Two M8 nuts, 13 mm across flats, pull with 11 kN each against the wall of a window in a robot's aluminium platform, and something must protect the wall from them. The nuts' axes are 40 mm apart and pass through 10 mm holes in that wall. Taken from the midpoint between the axes, the window reaches 30.5 mm to each side, its floor lies 6.6 below, and it is open at the top, 9 above; it is 13 mm from wall to wall, its upright corners are rounded by 3.2, and each nut takes up 6.8 of that width. We need 200 a year for dry indoor use.

Bearing straight on the wall, a nut would touch only the ring between its 13 mm face and the 10 mm hole: 54 mm², or about 200 MPa on aluminium. A steel plate between them spreads the force. If it spreads at 45° through 2 mm of steel, as far as the plate's edges allow, the contact grows to some 110 mm², and the pressure falls to about 100 MPa. Together with the nut it takes 8.8 of the window's 13 mm.

One plate serves both nuts, so there is less to drop during assembly. It is 13.2 mm high: standing on the window's floor, it brings its holes to the height of the axes by itself, whichever way up it goes in. Lengthwise, it is slid until the screws enter. It is 54 mm long, so it ends just before the window's rounded corners begin and lies flat on the wall.

The holes are 8.4 mm for the M8 threads. A flat outline like this is simply cut by laser from 304 sheet and tumbled.

The part in FreeCAD (millimetres):

```python
"""Nut plate. It stands on the window's floor, with its holes in line with the nuts' axes.
It is drawn lying flat, from the midpoint between the axes: y points up in the window, and z runs along the axes."""

import FreeCAD as App
import Part
from FreeCAD import Vector

PIVOT_X = 20                                  # nuts' axes from the midpoint between them
WINDOW_FLOOR = -6.6                           # from the nuts' axes; each nut lies on it, in line with its hole, and can't turn
NUT_PLATE, NUT_PLATE_R, NUT_PLATE_HOLE = (54, -2 * WINDOW_FLOOR, 2), 1.5, 8.4

length, width, thickness = NUT_PLATE
plate = Part.makeBox(length, width, thickness, Vector(-length / 2, -width / 2, 0))
corners = [e for e in plate.Edges if e.BoundBox.ZLength > thickness / 2]
plate = plate.makeFillet(NUT_PLATE_R, corners)
for x in (-PIVOT_X, PIVOT_X):
    plate = plate.cut(Part.makeCylinder(NUT_PLATE_HOLE / 2, thickness + 2, Vector(x, 0, -1)))

result = plate
Part.show(result)
```
